At the tip of the robot's wrist a crossed roller bearing carries the tool flange. Its outer ring has to be clamped, and the opening sealed. Please design the piece that does both.

Distances are forward from the gear housing's front face, which is 78 mm across:

- A collar on the housing, 59.97 mm across, ends at 7.8. A 1.85 mm chamfer on its inner front edge holds an O-ring of 1.5 mm cord round the bearing.
- The bearing's outer ring, 55 mm outside, ends at 8. Only its outer 3 mm of radius may be pressed.
- Twelve M3 screws on a 68 mm circle enter the housing.
- The tool flange turns inside, 40 mm across, and takes a 40 × 52 × 7 shaft seal.
- A tool plate turns with it, its back at 25.5. A 3 mm hole through it, on a 59 mm circle, takes the pin that sets the joint's zero; at zero it is in line with a screw.

The bearing must be clamped at every tolerance. Peak tilt is 43 N m. The joint's zero should be visible from outside. Dust around, grease within. 300 a year.

Clamping comes first, because a loose outer ring would show at the tool. The piece is turned from 6061-T6 tube, with the pilot and the clamping face cut in one chucking so that the face is square.

The back stops 0.5 mm short of the housing. The screws can then pull only against the bearing, whatever the tolerances. A 60 mm pilot on the collar centres it. The clamping face also closes the chamfer over the O-ring, which seals the way to the 0.5 mm gap.

The clamping face reaches in to 49 mm diameter, exactly the 3 mm of ring that may be pressed. Tilt adds little: 4 × 43 / (12 × 0.068) = 210 N on the worst screw.

The flange is 75 mm across and 10.5 mm thick. In front of it a 59 mm nose leaves room for the screw heads and holds the seal in a 52 mm seat with a 3.5 mm wall.

The nose ends 1 mm behind the tool plate. A notch in its rim takes a 3 mm pin for the joint's zero.

CAD program (build123d, mm):

```python
"""J6 ring. z points forward along the joint's axis; the gear housing's front face lies at z = 77."""

import math
from typing import NamedTuple
from build123d import *

LEAD = 0.5
PITCH = {3: 0.5, 4: 0.7, 5: 0.8, 6: 1}
COUNTERSUNK_HEAD = 11.2  # ISO 10642 M5
CLEAR = {3: 3.4, 4: 4.5, 5: 5.5, 6: 6.6}
ZERO_PIN = 3
ZERO_NOTCH = 6
ROLLER_BEARING = (30, 55, 10)
RING_BACK, RING_FRONT, RING_D, RING_CIRCLE, NOSE_D, NOSE_FRONT = 77, 88, 75, 68, 59, 101.5
RING_PILOT = 60
ROLLER_BACK = 75
CLAMP_GAP = 0.5
J6_SEAL = (40, 52, 7)


class Holes(NamedTuple):
    """A pattern of holes. The face's z points out of the metal; a counterbore stands on the face."""
    face: Plane
    at: list
    d: float
    depth: float
    kind: str = "through"  # or "tap" (blind), "tap through", "ream" (blind), "countersunk"
    sink: tuple = ()  # counterbore: diameter, height

    def drilled(self):
        """Diameter and depth of the drill."""
        if self.kind.startswith("tap"):
            return self.d - PITCH[self.d], self.depth + 2.5 * PITCH[self.d] * (self.kind == "tap")
        return (self.d - 0.2, self.depth + 1) if self.kind == "ream" else (self.d, self.depth)


class Mark(NamedTuple):
    """A half-round notch in the rim of a face. The axis is at zero when a pin through the tool plate's hole lies in the notch."""
    face: Plane
    radius: float
    angle: float


def facing(way, at, x=0, y=0):
    """The plane at that coordinate whose z is the way named; x and y move its origin along the other two axes."""
    sign, axis = (1 if way[0] == "+" else -1), way[1]
    origin = {"X": (at, x, y), "Y": (x, at, y), "Z": (x, y, at)}[axis]
    return Plane(origin, x_dir=(0, 1, 0) if axis == "X" else (1, 0, 0), z_dir=[sign * (axis == a) for a in "XYZ"])


def polar(d, angles):
    return [(d / 2 * math.cos(math.radians(a)), d / 2 * math.sin(math.radians(a))) for a in angles]


def circle_of(d, count, start=0):
    return polar(d, [start + 360 * k / count for k in range(count)])


def chamfered(points):
    """A closed outline of (r, z); a third number breaks that corner."""
    out = []
    for before, p, after in zip(points[-1:] + points[:-1], points, points[1:] + points[:1]):
        ends = (before, after) if len(p) > 2 else ()
        out += [tuple(v + (w - v) * p[2] / math.dist(p[:2], q[:2]) for v, w in zip(p[:2], q)) for q in ends] or [p]
    return out


def turned(points):
    """The outline (r, z) revolved about z."""
    with BuildPart() as piece:
        with BuildSketch(Plane.XZ):
            with BuildLine():
                Polyline(*chamfered(points), close=True)
            make_face()
        revolve(axis=Axis.Z)
    return piece.part


def rail(x0, x1, y, width, low, high):
    """A bar along x with round ends."""
    with BuildPart() as bar:
        with BuildSketch(facing("+Z", low, (x0 + x1) / 2, y)):
            SlotCenterToCenter(x1 - x0, width)
        extrude(amount=high - low)
    return bar.part


def cut(*shapes):
    add(list(shapes), mode=Mode.SUBTRACT)


def drill(*patterns):
    """Takes the holes out of the piece that is being built."""
    tools = []
    for holes in patterns:
        r, (core, deep), top = holes.d / 2, holes.drilled(), holes.sink[1] if holes.sink else 0
        line = [(0, top), (holes.sink[0] / 2, top), (holes.sink[0] / 2, 0), (r, 0)] if holes.sink else [(0, 0), (r, 0)]
        if holes.kind == "countersunk":
            line = [(0, 0), (COUNTERSUNK_HEAD / 2, 0), (r, r - COUNTERSUNK_HEAD / 2)]
        line.append((r, -holes.depth))
        blind = holes.kind in ("tap", "ream")
        line += [(core / 2, -holes.depth), (core / 2, -deep), (0, -deep - 0.18 * core)] if blind else [(0, -holes.depth)]
        tool = turned(line)
        tools += [holes.face.location * Pos(*p) * tool for p in holes.at]
    cut(*tools)


def notch(*marks):
    """Takes the zero marks out of the piece that is being built."""
    cut(*[m.face.location * Rot(0, 0, m.angle) * rail(m.radius, m.radius + ZERO_PIN, 0, ZERO_PIN, -ZERO_NOTCH, 0) for m in marks])


def machined(outline, holes, *marks):
    """A turned piece with its holes."""
    with BuildPart() as piece:
        add(turned(outline))
        drill(*holes.values())
        if marks:
            notch(*marks)
    return piece.part


RING_SCREWS = circle_of(RING_CIRCLE, 12)
ROLLER_FRONT = ROLLER_BACK + ROLLER_BEARING[2]
RING_LIP, SEAL_BACK = ROLLER_BEARING[1] / 2 - 3, NOSE_FRONT - J6_SEAL[2]
J6_RING = [(RING_PILOT / 2, RING_BACK + CLAMP_GAP, LEAD), (RING_D / 2, RING_BACK + CLAMP_GAP, 0.3), (RING_D / 2, RING_FRONT, 0.3), (NOSE_D / 2, RING_FRONT), (NOSE_D / 2, NOSE_FRONT, LEAD),
           (J6_SEAL[1] / 2, NOSE_FRONT, LEAD), (J6_SEAL[1] / 2, SEAL_BACK), (RING_LIP, SEAL_BACK), (RING_LIP, ROLLER_FRONT), (RING_PILOT / 2, ROLLER_FRONT)]
J6_RING_HOLES = {"ring": Holes(facing("+Z", RING_FRONT), RING_SCREWS, CLEAR[3], RING_FRONT - RING_BACK - CLAMP_GAP)}
J6_MARK = Mark(facing("+Z", NOSE_FRONT), NOSE_D / 2, -90)

result = machined(J6_RING, J6_RING_HOLES, J6_MARK)
```
